Along each side of a tracked mower's frame, a longitudinal member stiffens the side plate and carries the pivots of the deck lift. Datum: the plate's inner face and the top edge of its front part.

- It runs 791 mm, from a gusset at the rear to a cross member in front, and passes its load to both and to the plate.
- Pivot plates hang on its inboard side, with their backs in a plane 80 mm from the side plate.
- A lift actuator pulls or pushes along it with up to 2,500 N, on an ear 93 mm above the top edge.
- A tube, 25 high, goes under it against the plate. The deck rises to 70 mm below the top edge and needs 10 mm of air, so 35 mm of height is free.
- Cables are tied along its top.
- 600 a year, outdoors.

A closed section suits this job, because the pivots hang on one side and twist it. Stock box tube of 80 × 30 × 2 mm in S235 only has to be sawn square to 791 mm; the frame's welds do the rest.

The 80 mm width puts the inboard wall exactly in the pivot plates' plane, so they are welded on without packing. The 30 mm height leaves 15 mm of air between the tube below and the raised deck. A 40 mm section would leave 5.

The actuator acts 108 mm above the tube's middle: 2,500 N × 0.108 m = 270 N m. On a section modulus of about 4,430 mm³ that is 61 MPa, even without the side plate's help.

The tube has no holes. It is powder coated with the finished frame.

The model, in build123d:

```python
"""Rail."""

from functools import cache
from build123d import *

THIN = 2
SHEET = 3
SIDE_T = 6
FRAME_L = 1190
RAIL_W = 80
RAIL_H = 30
CROSS = 50
WALL_Y = 340
TANK_Y = WALL_Y + SHEET
CUT_AWAY = Mode.SUBTRACT


def outline(plane, corners):
    """A face through corners; a third number rounds that corner."""
    with BuildSketch(plane) as sketch:
        with BuildLine():
            Polyline([c[:2] for c in corners], close=True)
        make_face()
        for c in corners:
            if c[2:]:
                fillet(sketch.vertices().sort_by_distance(c[:2])[0], c[2])
    return sketch.sketch


def prism(plane, corners, start, end, mode=Mode.ADD):
    """An outline extruded from start to end along the plane's normal."""
    extrude(outline(plane.offset(start), corners), end - start, dir=plane.z_dir, mode=mode)


def slab(plane, u, v, start, end, r=0, mode=Mode.ADD):
    """A rectangle u by v (each from, to) with corner radius r, extruded from start to end."""
    prism(plane, [(u[i], v[j], r)[:3 if r else 2] for i, j in ((0, 0), (1, 0), (1, 1), (0, 1))], start, end, mode)


def about(size, middle=0):
    return middle - size / 2, middle + size / 2


XZ = Plane.XZ


def box_tube(plane, w, h, wall, start, end):
    slab(plane, about(w), about(h), start, end, 2 * wall)
    slab(plane, about(w - 2 * wall), about(h - 2 * wall), start, end, wall, CUT_AWAY)


RAIL_Y = TANK_Y + SIDE_T
RAIL_L = FRAME_L - CROSS - RAIL_Y


@cache
def make_rail():
    """Side rail about its own middle, y along it and z up: the side plate's inner face is at x = 40 on the right and -40 on the left, its top edge at z = 15."""
    with BuildPart() as p:
        box_tube(XZ, RAIL_W, RAIL_H, THIN, *about(RAIL_L))
    return p.part


result = make_rail()
```
